On a glue robot's head, a hollow spindle turns the dispensing tip. One bracket must hold the spindle and its motor. Datum: the spindle's axis, at the bracket's underside; y is to the left.

- Spindle: two 688 bearings (8 x 16 x 5 mm) with a 5 mm spacer between, fitted from below.
- Motor: 42 mm frame, 22 mm pilot, M3 holes 31 mm square. It stands above with its shaft down, 55 mm to the left.
- A closed belt joins equal pulleys below the bracket. It has to be slipped on and tensioned.
- Mounting plate: flat, 27 mm behind the axis, with M4 screws at y -8, 22 and 57, 8 mm up.
- Sheet cover: its front lies 37.5 mm ahead, with M3 screws at y 34 and 76, 6 mm up. Inside it is free from y -21 to 85; a 3 mm drain hose runs down at y -23.
- Peak torque 0.4 N m. 400 a year.

Bearings and motor must stay parallel, so one milled block holds both. It is 6061, 100 mm wide, 64.5 mm deep and 16 mm thick, and reaches from the mounting plate to the sheet cover, which screws straight onto it.

The bearing bore is 16.02 mm, which leaves a film for retaining compound. It is 15 mm deep, for two bearings and the spacer, and stops at a 1 mm lip with a 14.5 mm hole. Both seats are bored from one side and so stay in line.

The belt's length is fixed, so the motor moves instead. Its pilot and four screws lie in slots with 3 mm of travel, 2 mm of it toward the spindle to slip the belt on. The screw heads are sunk 7.5 mm from below and stay clear of the belt. M4 and M3 threads in the back and front edges take the plate and the cover.

The part in build123d (millimetres):

```python
"""Spindle bracket. The spindle's axis is Z."""

import math
from itertools import product as combinations
from build123d import *

def both(size, middle=0):
    return (middle - size, middle + size)


def row(middle, pitch, count):
    return tuple(middle + pitch * (k - (count - 1) / 2) for k in range(count))


def grid(*axes):
    return list(combinations(*(a if isinstance(a, (tuple, list)) else (a,) for a in axes)))


PX = (1, 0, 0)
NX = (-1, 0, 0)
NZ = (0, 0, -1)
CUT = Mode.SUBTRACT
PITCH = {3: 0.5, 4: 0.7, 5: 0.8, 6: 1, 8: 1.25}
CORE = {3: 2.5, 4: 3.3, 5: 4.2, 6: 5, 8: 6.8}
CLEAR = {3: 3.4, 4: 4.5, 5: 5.5, 6: 6.6}
COUNTERBORE = {3: 6.2, 4: 7.8, 5: 9.5}
LEAD_IN = 0.5
GLUE_GAP = 0.02
SADDLE_Z = 39
SADDLE_T = 7
SADDLE_L = 92
BELT_PITCH = 3
PITCH_LINE = 0.38
XY_TEETH = 20
MOTOR_HOLES = 47.14
STEADY_SCREWS = grid(23, both(5.5))
BEARING_SEAT, BEARING_SHOULDER = 16 + GLUE_GAP, 14.5  # for a 688 bearing in retaining compound
GUIDES = {12: dict(rail_h=8, height=13, under=3, width=27, length=34.7, pitch=25, holes=(15, 20), seat=3.5),  # MGN12C
          15: dict(rail_h=10, height=16, under=4, width=32, length=42.1, pitch=40, holes=(20, 25), seat=5.5)}  # MGN15C
FORK_LOCKS = (19, 28)
IDLER_TEETH = 20
ANCHOR_T = 8
ANCHOR_PAD = 3
ANCHOR_SCREWS = both(11)
BUFFERS = {"Buffer": (12, 20), "Z buffer": (10, 10)}
SENSOR_SCREWS = both(9.5)
FLAG_SCREWS = (8, 15)
FLAG_Z = BUFFER_Z = SADDLE_Z + SADDLE_T / 2


def pulley_radius(teeth):
    return round(teeth * BELT_PITCH / 2 / math.pi - PITCH_LINE, 2)


class Drive:
    """The layout of one belt axis along its travel: where the saddle stands and where its travel ends, and the places of its parts."""

    def __init__(self, **sizes):
        self.__dict__.update(sizes)
        self.guide = GUIDES[self.size]
        self.seat = SADDLE_Z - self.guide["height"]
        self.middle = sum(self.ends) / 2
        self.datum = self.rails[0] - self.size / 2
        self.radius = pulley_radius(self.teeth)
        self.fork = self.belt + self.radius - pulley_radius(IDLER_TEETH)  # the clamped strand runs parallel to the rails
        holes = row(0, self.guide["pitch"], self.rail_holes)[:(self.rail_holes + 1) // 2:self.every]
        self.rail_screws = grid(sorted({x for hole in holes for x in both(hole, self.middle)}), self.rails)
        self.block_screws = [p for x, y in grid(self.blocks, self.rails) for p in grid(both(self.guide["holes"][0] / 2, x), both(self.guide["holes"][1] / 2, y))]
        self.motor_screws = grid(both(MOTOR_HOLES / 2, self.motor), both(MOTOR_HOLES / 2, self.belt))
        self.steady_screws = [(self.motor + x, self.belt + y) for x, y in STEADY_SCREWS]
        self.lock_screws = grid([self.idler + x for x in FORK_LOCKS], self.fork)
        self.anchor_screws = grid([self.anchor + x for x in ANCHOR_SCREWS], self.belt + self.radius - ANCHOR_PAD - ANCHOR_T / 2)
        reach = SADDLE_L / 2 + BUFFERS[self.buffer][1]
        self.buffer_seats = (self.ends[0] - reach - self.pillars[0], self.ends[1] + reach + self.pillars[1])
        self.sensor_screws = grid([self.sensor + x for x in SENSOR_SCREWS], self.rails[-1])
        self.flag_screws = grid(self.home * SADDLE_L / 2, [self.rails[-1] + self.home * y for y in FLAG_SCREWS], FLAG_Z)


X_DRIVE = Drive(stands=-237, ends=(-260, 246), size=12, rails=both(21), rail_l=605, rail_holes=24, every=2, blocks=both(23.5),
                teeth=XY_TEETH, belt=0, idler=-325, motor=310, socket=0, anchor=0, sensor=-325, sensor_way=31.5, home=-1,
                buffer="Buffer", buffers=both(6.5, -21), pillars=(0, 0))
LEG_TOP = 61
BEAM_X = 398
HEAD_Y = -X_DRIVE.stands
Z_X = BEAM_X - LEG_TOP
Z_LEG_TOP = 57
PLATE_T = 8
SLIDE_X = Z_X - Z_LEG_TOP - PLATE_T
VALVE_X = 245
VALVE_Y = 225
R_Z, R_T, R_Y, R_SPAN, R_SCREWS = 268, 16, (207, 307), 55, (-20, 10, 45)
R_SEAT = 15  # two 688 bearings and their spacer
R_SLIDE, R_SLOT, R_SUNK = 3, R_SPAN - 0.5, 7.5  # the motor slides to fit and tension the belt
R_MOTOR_HOLES = 31
R_MOTOR_PILOT = 22
BOX_X = 206
BOX_T = 1.5
BOX_SCREWS = grid((259, 301), 274)


def facing(point, way):
    return Location(Plane(point, z_dir=way))


def block(xs, ys, zs, mode=Mode.ADD):
    with Locations((sum(xs) / 2, sum(ys) / 2, sum(zs) / 2)):
        Box(abs(xs[1] - xs[0]), abs(ys[1] - ys[0]), abs(zs[1] - zs[0]), mode=mode)


def drill(points, way, d, depth):
    """Holes into a face that looks along way."""
    with Locations(*[facing(p, way) for p in points]):
        Cylinder(d / 2, depth, align=(Align.CENTER, Align.CENTER, Align.MAX), mode=CUT)


def tap(points, way, m, depth, blind=True):
    drill(points, way, m, depth)
    if blind:
        drill(points, way, CORE[m], depth + 2 * PITCH[m])


def lead_in(point, way, d):
    with Locations(facing(point, way)):
        Cone(d / 2, d / 2 + LEAD_IN, LEAD_IN, align=(Align.CENTER, Align.CENTER, Align.MAX), mode=CUT)


def around(centre, offsets):
    return [(centre[0] + x, centre[1] + y) for x, y in offsets]


R_HOLES = grid(R_SCREWS, R_Z + R_T / 2)
R_MOTOR_SCREWS = grid(both(R_MOTOR_HOLES / 2), both(R_MOTOR_HOLES / 2, R_SPAN))
R_SLOTS, R_PILOT_SLOT = around((0, R_SLOT - R_SPAN), R_MOTOR_SCREWS), R_MOTOR_PILOT + 0.2

front, back = BOX_X + BOX_T - VALVE_X, SLIDE_X - VALVE_X
with BuildPart() as piece:
    block((front, back), [y - VALVE_Y for y in R_Y], (0, R_T))
    drill([(0, 0, 0)], NZ, BEARING_SEAT, R_SEAT)
    lead_in((0, 0, 0), NZ, BEARING_SEAT)
    drill([(0, 0, 0)], NZ, BEARING_SHOULDER, R_T)
    for points, width, depth in (([(0, R_SLOT)], R_PILOT_SLOT, R_T), (R_SLOTS, CLEAR[3], R_T), (R_SLOTS, COUNTERBORE[3], R_SUNK)):
        with BuildSketch():
            with Locations(*points):
                SlotCenterToCenter(R_SLIDE, width, rotation=90)
        extrude(amount=depth, mode=CUT)
    tap([(back, y + HEAD_Y - VALVE_Y, z - R_Z) for y, z in R_HOLES], PX, 4, 10)
    tap([(front, y - VALVE_Y, z - R_Z) for y, z in BOX_SCREWS], NX, 3, 8)

result = piece.part
```
